Inside a spin coater, a small solenoid valve switches the vacuum. It needs a bracket that holds it in line with the vacuum inlet in the rear wall, as the tube between them is short and straight. Heights are from the floor's upper face.

- Valve: 0.12 kg, 22 mm wide, 32 mm long. Its underside is at 8 mm, its port axis at 18 mm. Two 3.4 mm holes run across its width at 27.5 mm, 22 mm apart and evenly about its middle.
- Floor: 2 mm sheet with two 4.5 mm holes under the valve, 22 mm apart. They lie 5 mm from the valve's centre line, on the side away from the cabinet's side wall.
- Toward the side wall, 5 mm is free beside the valve, and 9 mm from 17 mm up.
- The coil moves its plunger with about 5 N.
- Dry air, 15 to 35 °C.
- 120 brackets a year.

The valve can only be screwed on sideways, and the floor holes lie beneath it. A simple angle joins the two: an upright leg beside the valve and a foot under it. Turned the other way, the 26 mm foot would not fit into the 5 mm beside the valve.

It is laser-cut from 2 mm DC01 steel and folded once, which needs no tool of its own. The leg is 35 mm high, with two 3.4 mm holes at 27.5 mm for M3 screws through the valve. These holes set the height of the ports, and so the line of the tube.

Once the valve is on, no screwdriver reaches the foot from above. Its two 5.4 mm holes therefore take clinched M4 nuts, and the screws come from below the floor. Foot and nuts together are about 4 mm high, under a valve that starts at 8 mm.

The bracket is 40 mm wide. After tumbling it gets 8 µm of zinc against rust.

The part in OpenSCAD (millimetres):

```openscad
// Valve bracket. An angle that holds the valve at the height of the vacuum inlet

$fn = 96;
eps = 0.01;

BOTH = [-1, 1];
CLEAR_3 = 3.4;
CLINCH_HOLE_4 = 5.4;
FOOT_H = 15;
CHASSIS_T = 2;
FLOOR_Z = FOOT_H + CHASSIS_T;
PIPE_X = 93;
VALVE_AT = [PIPE_X, 25, 25];
VALVE_HOLES = 22;
VALVE_HOLE_H = 19.5;
BRACKET_W = 40;
BRACKET_FOOT = 26;
BRACKET_H = 35;
BRACKET_SCREW_X = -18;

t = CHASSIS_T;
hole_z = VALVE_AT[2] + VALVE_HOLE_H - FLOOR_Z;

function arc(centre, r, from, to, steps = $fn / 4) =
    [for (i = [0 : steps])
        let (a = from + (to - from) * i / steps)
        centre + r * [cos(a), sin(a)]];

// The bent sheet from the side; the inside bend radius is one thickness
module section() {
    bend = [-2 * t, 2 * t];
    polygon(concat(
        [[-BRACKET_FOOT, 0]],
        arc(bend, 2 * t, -90, 0),
        [[0, BRACKET_H], [-t, BRACKET_H]],
        arc(bend, t, 0, -90),
        [[-BRACKET_FOOT, t]]
    ));
}

module bracket() {
    difference() {
        rotate([90, 0, 0])
            linear_extrude(BRACKET_W, center = true)
                section();

        for (j = BOTH) {
            translate([BRACKET_SCREW_X, j * VALVE_HOLES / 2, -eps])
                cylinder(d = CLINCH_HOLE_4, h = t + 2 * eps);

            translate([-t - eps, j * VALVE_HOLES / 2, hole_z])
                rotate([0, 90, 0])
                    cylinder(d = CLEAR_3, h = t + 2 * eps);
        }
    }
}

bracket();
```
